The small motor of a cat toy drives its first gear through this part. Distances are from the motor's face, along the shaft.

1. Shaft: steel, 1 mm, with a straight knurl 1.06 mm over its crests; it ends at 4.4 mm.
2. A plate fills the first 1.8 mm, and a fixed post stands at 4.7 mm.
3. Driven gear: 27 teeth, module 0.4, pressure angle 25 degrees, profile shift -0.2, tip radius 5.72 mm, teeth thinned by 0.08 mm at the pitch circle for backlash. Its teeth lie from 2.05 to 3.25 mm, on an axis 7.22 mm away. The reduction is 3:1.
4. It runs greased at about 13,000 rpm, both ways, with 0.5 mN m. When the toy hits a wall, about 7 mN m passes for an instant.
5. It must be quiet, and never work loose.

We need 300,000 a year.

A reduction of 3:1 against 27 teeth fixes the count at 9. At 25 degrees, plain teeth are undercut below about 11. A profile shift of +0.2 lowers that limit to 2 x 0.8 / sin² 25° = 9.0, so the roots keep their full thickness. It also matches the driven gear's shift of -0.2.

Acetal runs quietly, and at this volume a moulded pinion costs far less than a cut one. It is 2.3 mm long, from 2.1 to 4.4 mm on the shaft. That covers nearly all of the driven teeth and leaves length for the press fit.

The bore is 0.97 mm, so the knurl's crests bite into it and carry the torque. About 0.9 mm of acetal remains between bore and tooth root. A 0.15 mm lead-in on the motor's side guides the part on to the shaft.

CAD program (build123d, mm):

```python
"""Pinion. Z starts at the shaft's end, 4.4 mm from the motor's face, and runs toward the motor."""

import math
from build123d import *

LEAD = 0.3  # lead-in chamfers
MODULE = 0.4
PINION_Z = 9
PRESSURE_ANGLE = 25
SHIFT = 0.2
PINION_TIP_R = 2.27
ROOT_RISE = 0.18  # the round root meets the flank this far above its bottom, or at the base circle
PINION_LEAD = 0.15  # on the face toward the motor, which also carries the gate
PINION_W = 2.3
KNURL_BORE = 0.03
SHAFT_D = 1


def polar(r, angle, about=(0, 0)):
    return about[0] + r * math.cos(math.radians(angle)), about[1] + r * math.sin(math.radians(angle))


def bore(at, d, mouth, floor, lead=LEAD, draft=0):
    """A hole along Z, with a lead-in at its mouth; d holds at half its depth."""
    way, lean = math.copysign(1, floor - mouth), abs(floor - mouth) / 2 * math.tan(math.radians(draft))
    with BuildPart() as p:
        with BuildSketch(Plane.XZ):
            Polygon((0, mouth), (d / 2 + lean + lead, mouth), (d / 2 + lean, mouth + way * lead), (d / 2 - lean, floor), (0, floor), align=None)
        revolve(axis=Axis.Z)
    return Pos(*at) * p.part


def gear_outline(teeth, shift, tip_r, backlash=0.0):
    """Involute teeth with full round roots, the first on +X."""
    pitch_r, pressure = MODULE * teeth / 2, math.radians(PRESSURE_ANGLE)
    base_r, root_r = pitch_r * math.cos(pressure), pitch_r + MODULE * (shift - 1.25)
    involute = lambda a: math.tan(a) - a
    thick = MODULE * (math.pi / 2 + 2 * shift * math.tan(pressure)) - backlash
    half = lambda r: math.degrees(thick / 2 / pitch_r + involute(pressure) - involute(math.acos(min(1, base_r / r))))
    foot_r = max(base_r, root_r + ROOT_RISE)
    radii = [foot_r + (tip_r - foot_r) * k / 2 for k in range(3)]
    with BuildSketch() as s:
        with BuildLine():
            for a in (360 * k / teeth for k in range(teeth)):
                for side in (-1, 1):
                    ThreePointArc(*[polar(r, a + side * half(r)) for r in radii])
                Line(polar(tip_r, a - half(tip_r)), polar(tip_r, a + half(tip_r)))
                ThreePointArc(polar(foot_r, a + half(foot_r)), polar(root_r, a + 180 / teeth), polar(foot_r, a + 360 / teeth - half(foot_r)))
        make_face()
    return s.sketch


def pinion_outline():
    return gear_outline(PINION_Z, SHIFT, PINION_TIP_R)


with BuildPart() as p:
    extrude(pinion_outline(), PINION_W, dir=(0, 0, 1))
    add(bore((0, 0), SHAFT_D - KNURL_BORE, PINION_W, 0, PINION_LEAD), mode=Mode.SUBTRACT)

result = p.part
```
